A motor shaft of 3.175 mm, turning at up to 4,300 rpm with 0.12 N m at peak, must drive the first planetary stage of a gearbox at 3.7 turns to one, inside a fixed ring of 46 teeth. The three planets have 14 teeth in module 0.5 at 20 degrees, with a profile shift of 0.3 and a tip of 8.25 mm, and stand 8 mm from the axis; behind the carrier's rear face they lie from 0.2 to 4.7 mm, a plate with a 10.6 mm bore follows at 4.9 mm, and the shaft ends at 0.6 mm. The finished motor is lowered blindly into the greased planets, so the wheel must find its way in. Yearly need: 20,000.

Driving the carrier at 3.7 to one in a 46-tooth ring takes 46 / 2.7 = 17 teeth. Seventeen and 14 teeth would mesh at 7.75 mm, but the planets stand at 8, so the pinion gets a profile shift of 0.25 beside their 0.3. The teeth are thinned slightly for backlash.

The tip is 9.7 mm, which passes the plate's 10.6 mm bore. A 0.3 mm chamfer at the front of the teeth helps to centre them between the planets. It leaves the front end 4.55 mm in radius, and the planets' tips reach in to 3.875 mm, so teeth can still land on teeth: the motor is turned, not forced, until they drop in. The 5.5 mm length runs past the planets' rear faces, so they use all of the tooth from the pinion's front end on.

It is hobbed from 16MnCr5 on its own bore, so that teeth and bore are concentric, then case hardened: this is the fastest mesh in the box. The bore is honed to 3.165 mm. Its 0.01 mm of interference presses with about 265 MPa and holds 0.12 × 265 × π × 3.17² × 4.9 / 2 = 2,460 N mm, far above 120, without a key.

CAD program (OpenSCAD, mm):

```openscad
// Pinion. z = 0 is its front end, flush with the shaft's end and 0.6 mm behind the carrier's rear face; +z points to the motor.

$fn = 96;
eps = 0.01;

EDGE = 0.3;  // chamfer of the bore's rims and of the teeth's front end
MODULE = 0.5;
PRESSURE_ANGLE = 20;
SUN_TEETH = 17;
SUN_SHIFT = 0.25;
THINNING = 0.04;  // each tooth: 0.08 of backlash a mesh
SUN_TIP_D = 9.7;
PINION_W = 5.5;
PINION_BORE = 3.165;

FLANK_STEPS = 12;
TIP_STEPS = 4;
ROOT_STEPS = 16;

function polar(r, degrees) = r * [cos(degrees), sin(degrees)];

function involute(a) = tan(a) - a * PI / 180;

// Half the angle, in degrees, that an involute tooth spans at radius r.
function flank_angle(teeth, shift, thinning, r) =
    let (
        pitch_r = MODULE * teeth / 2,
        thickness = MODULE * (PI / 2 + 2 * shift * tan(PRESSURE_ANGLE)) - thinning
    )
    (thickness / (2 * pitch_r) + involute(PRESSURE_ANGLE)
        - involute(acos(min(1, pitch_r * cos(PRESSURE_ANGLE) / r)))) * 180 / PI;

// Involute spur teeth with fully rounded roots.
module gear_outline(teeth, shift, tip_d, first_tooth) {
    pitch_r = MODULE * teeth / 2;
    step = 360 / teeth;
    base_r = pitch_r * cos(PRESSURE_ANGLE);
    root_r = pitch_r - MODULE * (1.25 - shift);

    // radius and half angle of the flank's points, closer together near the base circle
    flank = [for (i = [0 : FLANK_STEPS])
        let (r = base_r + (tip_d / 2 - base_r) * pow(i / FLANK_STEPS, 2))
        [r, flank_angle(teeth, shift, THINNING, r)]];
    tip_angle = flank[FLANK_STEPS][1];

    // root arc: from flank to flank, touching the root circle midway
    gap_end = polar(base_r, step / 2 - flank[0][1]);
    arc_centre = (base_r * base_r - root_r * root_r) / (2 * (gap_end[0] - root_r));
    arc_r = arc_centre - root_r;
    arc_angle = atan2(gap_end[1], arc_centre - gap_end[0]);

    polygon([for (k = [0 : teeth - 1])
        let (middle = first_tooth + k * step, gap = middle + step / 2)
        each concat(
            [for (i = [0 : FLANK_STEPS]) polar(flank[i][0], middle - flank[i][1])],
            [for (i = [1 : TIP_STEPS - 1])
                polar(tip_d / 2, middle + tip_angle * (2 * i / TIP_STEPS - 1))],
            [for (i = [FLANK_STEPS : -1 : 0]) polar(flank[i][0], middle + flank[i][1])],
            [for (i = [1 : ROOT_STEPS - 1])
                polar(arc_centre, gap)
                    + polar(arc_r, gap + 180 - arc_angle * (2 * i / ROOT_STEPS - 1))]
        )]);
}

module sun_outline() {
    gear_outline(SUN_TEETH, SUN_SHIFT, SUN_TIP_D, 180 / SUN_TEETH);
}

// The bore with its chamfered rims.
module bore() {
    r = PINION_BORE / 2;
    rotate_extrude()
        polygon([
            [0, -eps],
            [r + EDGE + eps, -eps],
            [r, EDGE],
            [r, PINION_W - EDGE],
            [r + EDGE + eps, PINION_W + eps],
            [0, PINION_W + eps]
        ]);
}

module pinion() {
    difference() {
        linear_extrude(PINION_W) sun_outline();
        // leads into the planets
        rotate_extrude()
            polygon([
                [SUN_TIP_D / 2 - EDGE - eps, -eps],
                [SUN_TIP_D / 2 + EDGE, -eps],
                [SUN_TIP_D / 2 + EDGE, 2 * EDGE]
            ]);
        bore();
    }
}

pinion();
```
